At each boom of a multicopter, the hub's edge needs a flat cover that also sets how far in, and at what angle, the boom's fitting sits.

Take the boom's axis as datum. The hub's two plates are 3 mm thick, with their outer faces 25 mm above and below it. Their edges are flush with the fitting's flange, which has M3 threads 20 mm either side and 7 mm up and down.

The fitting's sleeve passes through the cover. It is 30 mm wide, with its top at 20.5 mm and 8 mm corner facets. Below, it reaches down 25 mm, with 11.5 mm facets. The hub's flat edge is 61 mm long.

Up to 660 N may press the cover's upper part against the plate's edge. It works outdoors, and we need 900 a year.

To locate the fitting, the cover must touch both plates' edges. It is therefore 50 mm high, the full height of the hub, and bears on the edges when its four screws are tightened. It is 60 mm wide, just inside the flat. Bearing on the upper edge is 660 / (60 × 3) = 3.7 MPa.

Bending decides the thickness. The upper screws hold it 15 mm below the upper plate's edge, and at their height only 60 - 30.2 - 2 × 3.2 = 23.4 mm of width is left. In 2 mm sheet that would make 660 × 15 / (23.4 × 2² / 6) = 635 MPa, and the carbon-epoxy plate breaks at 450 MPa. The sheet is therefore 4 mm thick, which brings the stress down to 660 × 15 / (23.4 × 4² / 6) = 159 MPa. The four screws are M3 × 10, which leaves 10 - 4 = 6 mm in the flange's threads.

The sheet is 4 mm thick. The piece is listed in phenolic laminate and routed; for flight it is cut from carbon-epoxy plate.

The opening follows the sleeve with 0.1 mm a side. The sleeve reaches the cover's lower edge, so a closed outline would taper to nothing there. A 14 mm gap at the bottom removes those slivers and leaves about 3.4 mm of height on each side of it.

The screw holes are 3.2 mm and the outer corners have a 3 mm radius.

The part in FreeCAD (millimetres):

```python
"""Bulkhead. It laps the edges of both hub plates, and so locates its socket."""

import math
import FreeCAD as App
import Part
from FreeCAD import Vector

M3_CLEAR = 3.2
SLIDE_PLAY = 0.1  # a side
HUB_GAP, HUB_T = 44, 3
PLATE_T = 4  # for the bending between upper screws and plate edge
SLEEVE_W = 30
SLEEVE_H = 41
SLEEVE_FACET = 8
SLEEVE_R = 1.5
KEEL_H = 4.5
KEEL_FACET = 11.5
BULKHEAD_W, BULKHEAD_R = 60, 3
BULKHEAD_GAP = 14  # under the keel
BULKHEAD_SCREWS = (40, 14)  # across and high
HUB_OUT = HUB_GAP / 2 + HUB_T
KEEL_Z = SLEEVE_H / 2 + KEEL_H
BOTH = (1, -1)


def grid(across, along):
    return [(i * across / 2, j * along / 2) for i in BOTH for j in BOTH]


def mirrored(half):
    """An outline from its right half."""
    return [*half, *((-x, y) for x, y in reversed(half))]


def octagon_corners(w, h, facet):
    return mirrored([(w / 2 - facet, -h / 2), (w / 2, facet - h / 2), (w / 2, h / 2 - facet), (w / 2 - facet, h / 2)])


def over(upper, lower):
    """The upper half of one octagon on the lower half of another."""
    return [*lower[:2], *upper[2:6], *lower[6:]]


def grown_corners(w, h, facet, grow):
    return octagon_corners(w + 2 * grow, h + 2 * grow, facet + grow * (2 - math.sqrt(2)))


def prism(corners, radius):
    """A polygon with rounded corners, as thick as the plate."""
    points = [Vector(x, y, 0) for x, y in corners]
    solid = Part.Face(Part.makePolygon(points + points[:1])).extrude(Vector(0, 0, PLATE_T))
    upright = [e for e in solid.Edges if abs(e.CenterOfMass.z - PLATE_T / 2) < 1e-6]
    return solid.makeFillet(radius, upright)


def sleeve_prism(grow=0.0):
    return prism(over(grown_corners(SLEEVE_W, SLEEVE_H, SLEEVE_FACET, grow), grown_corners(SLEEVE_W, 2 * KEEL_Z, KEEL_FACET, grow)), SLEEVE_R + grow)


plate = prism(mirrored([(BULKHEAD_W / 2, -HUB_OUT), (BULKHEAD_W / 2, HUB_OUT)]), BULKHEAD_R)
plate = plate.cut(sleeve_prism(SLIDE_PLAY))
plate = plate.cut(Part.makeBox(BULKHEAD_GAP, HUB_OUT, PLATE_T, Vector(-BULKHEAD_GAP / 2, -HUB_OUT, 0)))
for x, y in grid(*BULKHEAD_SCREWS):
    plate = plate.cut(Part.makeCylinder(M3_CLEAR / 2, PLATE_T, Vector(x, y, 0)))

result = plate.removeSplitter()
Part.show(result)
```
